This part presses four quadcopter arms down onto the plate below them and carries the electronics. Positions are from the body centre, y toward the tail.

M3 screws come up through the arms at (±22.4, ±31.5) and run on into 22 mm standoffs that stand on this part. Two more standoffs stand at (±12.7, 39.5), each screwed from below. M3 screws at (±8.6, ±23.5) must end here: the edge of a 44 mm square circuit board comes within 1.5 mm of their axes, its underside 3.9 mm over this part's top face. That board is carried by four upright M3 screws on a 30.5 mm square, which must stay put when their nuts are undone.

Two battery leads and a capacitor are tied down at y = 32.4 with a 2.5 mm cable tie whose legs pass 12.4 mm apart. The board needs air from below. When a foot is struck with 150 N, an arm pushes up at its outer screw with about 1 kN. Quantity: 200 a year.

Eight screws need a thread in a thin part with little height above it. Press nuts 1.5 mm high give that and leave 2.4 mm under the board; loose nuts could not be held once the board is in. The press nuts must be the hardened kind, for sheet up to 90 HRB: 7075-T6 has about 87, and ordinary ones don't grip in it.

The plate is 2 mm 7075-T6, laser-cut. The eight 4.2 mm nut holes are then drilled, since the nut's grip depends on their size. The plate is anodised before the nuts go in.

Standoff holes are 3.2 mm. At the outer screws the outline grows into ears that reach about 5 mm further out along the arm, so the 1 kN bears on metal on both sides of the screw. Between the ears the plate narrows to 41 mm.

A 26 x 22 mm window lets air up to the board. With its 4 mm corners it leaves about 4 mm of metal up to each stack nut's hole. Two 3.2 mm holes, 12.4 mm apart, take the cable tie.

CAD program (FreeCAD, mm):

```python
"""Clamp plate."""

import math
import FreeCAD as App
import Part
from FreeCAD import Vector

MOTOR_X, MOTOR_Y, ARM_ANGLE = 86.5, 68.5, 30
CORNERS = {"front left": (-1, -1), "front right": (1, -1), "rear right": (1, 1), "rear left": (-1, 1)}
PLATE_T = 2
M3_CLEAR = 3.2
CLINCH_HOLE = 4.2
ARM_BOLTS = (74, 90)  # from the motor


def on_arm(back):
    """(x, y) of a point on the rear right arm's centre line, so far from its motor."""
    return MOTOR_X - back * math.cos(math.radians(ARM_ANGLE)), MOTOR_Y - back * math.sin(math.radians(ARM_ANGLE))


def pair(x, y):
    return [(-x, y), (x, y)]


def four(x, y):
    return [(sx * x, sy * y) for sx, sy in CORNERS.values()]


POST_X, POST_Y = on_arm(ARM_BOLTS[0])
ARM_POSTS, ROOT_BOLTS, TAIL_POSTS = four(POST_X, POST_Y), four(*on_arm(ARM_BOLTS[1])), pair(12.7, 39.5)
STACK_PITCH = 30.5  # standard flight stack
STACK_BOLTS = four(STACK_PITCH / 2, STACK_PITCH / 2)
CLAMP_SIDE = [(8, -30, 6), (24.5, -38, 3), (28, -31, 3), (20.5, -21, 8), (20.5, 21, 8), (28, 29, 3), (26, 37, 3), (18, 39, 3), (15, 43.5, 3)]
CLAMP_VENT, VENT_CORNER = (26, 22), 4
TIE_T = 1
TIE_Y, TIE_LOOP = 32.4, (11.4, 15.8)  # round the capacitor and both battery leads, through the clamp plate


def rounded(corners):
    """A polygon through (x, y, radius) corners."""
    points = [Vector(x, y, 0) for x, y, radius in corners]
    arcs = []
    for i, (x, y, radius) in enumerate(corners):
        corner = points[i]
        to_last = (points[i - 1] - corner).normalize()
        to_next = (points((i + 1) % len(points)) if callable(points) else points[(i + 1) % len(points)]) - corner
        to_next.normalize()
        half = to_last.getAngle(to_next) / 2
        setback = radius / math.tan(half)
        middle = corner + (to_last + to_next).normalize() * (radius / math.sin(half) - radius)
        arcs.append((corner + to_last * setback, middle, corner + to_next * setback))
    edges = []
    for arc, following in zip(arcs, arcs[1:] + arcs[:1]):
        edges.append(Part.Arc(*arc).toShape())
        edges.append(Part.LineSegment(arc[2], following[0]).toShape())
    return Part.Face(Part.Wire(edges))


def about_y(side):
    """An outline from its right half."""
    return rounded(side + [(-x, y, r) for x, y, r in side[::-1] if x])


def holes(places, diameter):
    return [Part.makeCylinder(diameter / 2, PLATE_T + 2, Vector(x, y, -1)) for x, y in places]


plate = about_y(CLAMP_SIDE).extrude(Vector(0, 0, PLATE_T))
vent = rounded([(x, y, VENT_CORNER) for x, y in four(CLAMP_VENT[0] / 2, CLAMP_VENT[1] / 2)])
plate = plate.cut(vent.extrude(Vector(0, 0, PLATE_T)))
plate = plate.cut(holes(ARM_POSTS + TAIL_POSTS + pair((TIE_LOOP[0] + TIE_T) / 2, TIE_Y), M3_CLEAR))
plate = plate.cut(holes(ROOT_BOLTS + STACK_BOLTS, CLINCH_HOLE))

result = plate
Part.show(result)
```
